A ring-shaped gutter under a vehicle's turntable catches spilt water before it gets to the electronics. It still lacks its inner wall.

- The gutter's floor is an aluminium ring, 2 mm thick, with a 502 mm bore.
- The turntable turns 9 mm above the floor's underside and must never touch the wall. The lift can sink 1.5 mm further, to its hard stop.
- A lift with a guard round it rises through the middle and needs 480 mm clear.
- The gutter has a 10 mm drain, so the wall only holds back what is on its way there.
- The joint with the floor must be tight, and no sharp edge may face the lift.
- 150 a year, with no special tools.

I make the wall from a strip of 5052 aluminium, 2 mm thick and 6 mm wide, rolled into a hoop and closed with a butt weld. The same alloy as the floor welds to it without trouble.

The hoop is 502 mm outside, so it sits in the ring's bore and is welded there. Inside it measures 498 mm, which leaves the lift 9 mm all round.

Its lower edge is level with the underside of the floor. Of its 6 mm, 4 stand above the floor as the wall, and 3 mm of air remain under the turntable, or 1.5 mm with the lift on its hard stop. With a drain in the gutter, 4 mm is enough to hold back a spill. The hoop also stiffens the thin ring along its inner edge, and it gives the lift a round face to pass. Left square, both edges of that face would be sharp, and the brief allows no sharp edge there, so each has a 0.3 mm chamfer. The butt weld is ground flush inside, where a bead would face the lift, and outside, where it would keep the hoop out of the ring's bore.

The model, in build123d:

```python
"""Well lip."""

from functools import cache
from build123d import *

WALL_T = 2
SEAM_GAP = 0.1
WELL_D = 498
WELL_LIP = 6
EDGE_BREAK = 0.3  # on the edges that face the lift
CUT = Mode.SUBTRACT


def rod(d, z0, z1, points=((0, 0),), mode=Mode.ADD):
    with Locations(*[(x, y, (z0 + z1) / 2) for x, y in points]):
        Cylinder(d / 2, abs(z1 - z0), mode=mode)


def holes(d, points=((0, 0),), z0=-400, z1=400):
    rod(d, z0, z1, points, CUT)


def block(x0, x1, y0, y1, z0, z1, mode=Mode.ADD):
    with Locations(((x0 + x1) / 2, (y0 + y1) / 2, (z0 + z1) / 2)):
        Box(abs(x1 - x0), abs(y1 - y0), abs(z1 - z0), mode=mode)


def hoop(bore, height):
    """A rolled strip with its butt weld on +x, ground flush. Both edges of its bore are broken."""
    with BuildPart() as strip:
        rod(bore + 2 * WALL_T, 0, height)
        holes(bore)
        chamfer(strip.edges().filter_by(GeomType.CIRCLE).sort_by(SortBy.LENGTH)[:2], EDGE_BREAK)
        block(0, bore, -SEAM_GAP / 2, SEAM_GAP / 2, 0, height, CUT)
    return strip.part


@cache
def make_well_lip():
    return hoop(WELL_D, WELL_LIP)


result = make_well_lip()
```
